- Cushions the wearer's lower back against the fabric corset of a walking exoskeleton.
- Datum: the middle of four M6 screws behind the corset, with the back unit at its lowest. X across, Y up.
- The screws are at X ±45, Y ±7. They set the back's height and are turned from the wearer's side with a 4 mm key.
- Corset, pad and back unit rise together by up to 40 mm while the screws stay put. The key must reach all four at any height, with the pad in place.
- The corset is flat over a width of 126 mm. Its lower edge is at Y -95, and metal eyelets begin at Y 31. The screws' heads sit in two upright slots in it, 13 mm wide, which follow the same travel.
- Worn over clothes, indoors.
- 60 a year.

The pad should fill the corset's flat panel without touching the eyelets. It is 124 × 110 mm with 20 mm corners, and spans Y -82 to 28, which leaves 3 mm below the eyelets. It is cut from 10 mm foam sheet and glued on.

As the back rises by 40 mm, the screws move down by as much relative to the pad. Single holes would serve only one height. Two slots, at X ±45, follow the whole travel: the centres of their ends are at Y 7 and about -46, so each slot serves an upper and a lower screw.

They are 10 mm wide, which gives a 4 mm key room to find its socket through the foam. 12 mm of foam remains outside each slot, and the middle, where the spine rests, stays whole.

The part in OpenSCAD (millimetres):

```openscad
/* Lumbar pad. A key reaches the back's height screws through it.
The origin is the pad's middle, on the face that is glued to the corset, 27 mm below the brief's datum. Z points to the wearer. */

$fn = 96;
eps = 0.01;

ARM_LENGTH = 160;
ARM_RISE = 24;                 // the hip arm's rise in degrees from the hip axis to the level of the screws' middle

DRUM_Z = ARM_LENGTH * sin(ARM_RISE);
BEAM_SCREWS = [for (x = [-45, 45], y = [-7, 7]) [x, y]];
BACK_TRAVEL = 40;
LUMBAR_Z = 38;

t = 10;

module slot(a, b, width) {
    hull()
        for (p = [a, b])
            translate(p) circle(d = width);
}

module centred(size, r) {
    offset(r = r)
        square([size[0] - 2 * r, size[1] - 2 * r], center = true);
}

// Round the four height screws, over the back's whole travel.
module height_slots(level, width) {
    for (screw = BEAM_SCREWS) {
        x = screw[0];
        y = screw[1];
        if (y > 0)
            slot([x, level + y], [x, level - y - BACK_TRAVEL + 0.7], width);
    }
}

difference() {
    linear_extrude(t)
        centred([124, 110], 20);
    translate([0, 0, -eps])
        linear_extrude(t + 2 * eps)
            height_slots(DRUM_Z - LUMBAR_Z, 10);
}
```
